Rain and spray must not enter a survey boat round its lift-out batteries. Each battery drops through a deck opening of 201 x 206 mm with 12 mm corners, and its flat skirt, 238 x 230 mm, is clamped above the deck, centred on the opening. The gap under the skirt is 5 mm, and grows to about 6 mm as clamps and deck give; two clamp bars on the deck stand 272 mm apart across the 238 mm side. The seal stays on the deck when the battery is lifted, and sees sun and salt water. Forty are needed a year.

The gap varies by a millimetre, so the seal has to be soft and thick. A hard gasket would either leak or lift the deck. I take 8 mm closed-cell EPDM sponge of a soft grade, 2A1. The rubber must be named with the grade, which also admits kinds that crack in the sun; EPDM stands sun and salt water. It is squeezed 37.5% at 5 mm and still 25% at 6 mm. At 25% that grade presses with at most 35 kPa, so about 12,500 mm² under the skirt pushes back with no more than 440 N at 6 mm; at 5 mm the clamps must give more.

The ring is 250 x 242 mm outside, which is 6 mm beyond the skirt along its sides and 4 mm at its 14 mm corners, so a battery set down slightly askew still lands on it, and it stays clear of the clamp bars. The inside is 203 x 208 mm, 1 mm back from the opening's edge, so the battery does not drag on it. The skirt overlaps the sponge by at least 11 mm.

It is laser cut from self-adhesive sheet, which needs no mould or die for 40 a year, and is stuck to the deck.

The part in build123d (millimetres):

```python
"""Pack seat."""

from build123d import *

PACK_W = 238
PACK_L = 230
PACK_WELL = (201, 206)
SEAT = 8
SEAT_LAP = 6
CUT = Mode.SUBTRACT


def outline(points, plane=Plane.XY):
    """A polygon on a plane; a third number rounds that corner."""
    flat = [p[:2] for p in points]
    turning = sum(a[0] * b[1] - a[1] * b[0] for a, b in zip(flat, flat[1:] + flat[:1]))
    with BuildSketch(plane) as s:
        Polygon(*(flat if turning > 0 else flat[::-1]), align=None)
        for p in points:
            if len(p) > 2:
                fillet(s.vertices().sort_by_distance((*p[:2], 0))[0], p[2])
    return s.sketch


def slab(w, l, z0, z1, r=0, places=((0, 0),), mode=Mode.ADD):
    face = outline([(x, y, r) if r else (x, y) for x, y in ((-w / 2, -l / 2), (w / 2, -l / 2), (w / 2, l / 2), (-w / 2, l / 2))], Plane.XY.offset(z0))
    with Locations(*places):
        add(extrude(face, z1 - z0, mode=Mode.PRIVATE), mode=mode)


with BuildPart() as p:
    slab(PACK_W + 2 * SEAT_LAP, PACK_L + 2 * SEAT_LAP, 0, SEAT, 24)
    slab(PACK_WELL[0] + 2, PACK_WELL[1] + 2, 0, SEAT, 13, mode=CUT)

result = p.part
```
